A drone's motor is screwed to the 2 mm end wall of a plastic collar. That wall is too thin to hold threads or spread the load, so a backing piece goes inside.

Datum: the motor's axis, looking along it; x across, y down.

- Room inside the collar at the end wall: 83 x 79 mm with well-rounded corners; wall and side meet in a 1.2 mm radius.
- Four M4 screws arrive on a 30 mm radius at 45°, and reach 11 mm past the wall. They must hold in this part.
- Holes in the wall, 13 mm each, for cooling air: (±28, 0), (0, ±23.5) and (0, 0). Keep them open.
- The lower one holds a grommet with a 16 mm lip, for the motor's leads.
- Loads: 32 N pulling aft at launch, 1.4 N m of torque.
- Up to 40 °C outside, warmer here. 2,000 a year.

The screws ask for depth of thread and the wall for a broad backing. Plywood gives both at low weight, and a laser cuts the outline and all the holes together.

I take 9 mm, because the screw-in M4 sleeves go 6.8 mm deep and should not break through. Their pilot holes are 6.5 mm. The loads are small: 8 N of pull and 12 N of side force per screw.

The outline is 80 x 76 mm with corners of 28 mm. That leaves about 1.6 mm to the collar's sides, so the edge clears the 1.2 mm radius and the wood lies flat on the wall.

The side air holes repeat the wall's 13 mm. The lower opening is 18 mm to clear the grommet's lip, and the upper one is the same, so the piece fits either way up. The middle bore is 20 mm. Between it and the 18 mm openings 4.5 mm of wood remains, the narrowest place.

The part in CadQuery (millimetres):

```python
"""Firewall."""

import math
import cadquery as cq

FIREWALL_T = 9
FIREWALL = (80, 76, 28)
FIREWALL_BORE = 20
LEAD_HOLE = (0, 23.5)
GROMMET_D = 16
AIR_HOLES, AIR_D = [(28, 0), (-28, 0), LEAD_HOLE, (0, -LEAD_HOLE[1]), (0, 0)], 13
CROSS_R = 30
sin, cos = (lambda a, f=f: f(math.radians(a)) for f in (math.sin, math.cos))


def mount_holes():
    return [(CROSS_R * cos(a), CROSS_R * sin(a)) for a in range(45, 360, 90)]


length, width, corner_r = FIREWALL

wall = (
    cq.Workplane("XY")
    .box(length, width, FIREWALL_T, centered=(True, True, False))
    .edges("|Z")
    .fillet(corner_r)
    .faces(">Z")
    .workplane(origin=(0, 0, FIREWALL_T))
    .pushPoints(AIR_HOLES)
    .hole(AIR_D)
    .rarray(1, 2 * LEAD_HOLE[1], 1, 2)
    .hole(GROMMET_D + 2)  # room for the grommet, whichever way up the wall goes in
    .pushPoints([(0, 0)])
    .hole(FIREWALL_BORE)
    .pushPoints(mount_holes())
    .hole(6.5)  # pilot holes for the inserts M4
)

result = wall
```
